Each corner of a motion platform's base is a welded box under a pair of leg joints. Design the wall that faces outward.

Heights are from the top of the foot plate; depth runs inward from the wall's outer face.

- Outer face: 290 mm wide. The side faces run back from its ends at 30° to the depth direction.
- Two side walls, 100 high, butt against the inner face.
- Two hollow tubes, 80 wide and 40 high, lie on the side walls from 100 to 140 and also end at the inner face. Rain must not enter them.
- A pad for the joints rests on top, at 140.
- Load: up to 38 kN downward in an emergency stop, shared with the other walls.
- Outdoors; 90 a year.

The wall has two jobs: it props the pad's front edge, and it closes the tubes. So it stands the full 140 mm, past the side walls, and caps both tube ends.

I cut it from 140 x 6 mm flat bar in S235, so that the bar's own width gives the height and only two saw cuts remain. The cuts are at 30°, in opposite directions. The piece is then 290 mm long outside and 297 inside, and its ends lie flush with the outer faces of the side walls. The seam there is flat and easy to weld and paint.

Even if this wall took the whole load alone, it would see 38,000 / (290 x 6) = 22 MPa. Strength would allow thinner plate, but 6 mm gives a sound weld to the pad and foot plate.

The part in FreeCAD (millimetres):

```python
"""Corner front. The origin is the bar's middle, 70 above the foot plate and 3 in from the outer face; y runs inward, z up."""

import FreeCAD as App
import Part
from FreeCAD import Vector
from math import radians, tan

TAN30 = tan(radians(30))

CORNER_W = 290
TUBE_H = 40
PLATE_T = 6
SKIRT_H = 100


def corner_half(depth):
    """Half the width of a corner, so far in from its face."""
    return CORNER_W / 2 + depth * TAN30


h = SKIRT_H + TUBE_H
outer = corner_half(0)
inner = corner_half(PLATE_T)

profile = Part.makePolygon([
    Vector(-outer, -PLATE_T / 2, -h / 2),
    Vector(outer, -PLATE_T / 2, -h / 2),
    Vector(inner, PLATE_T / 2, -h / 2),
    Vector(-inner, PLATE_T / 2, -h / 2),
    Vector(-outer, -PLATE_T / 2, -h / 2),
])
bar = Part.Face(profile).extrude(Vector(0, 0, h))

result = bar
Part.show(result)
```
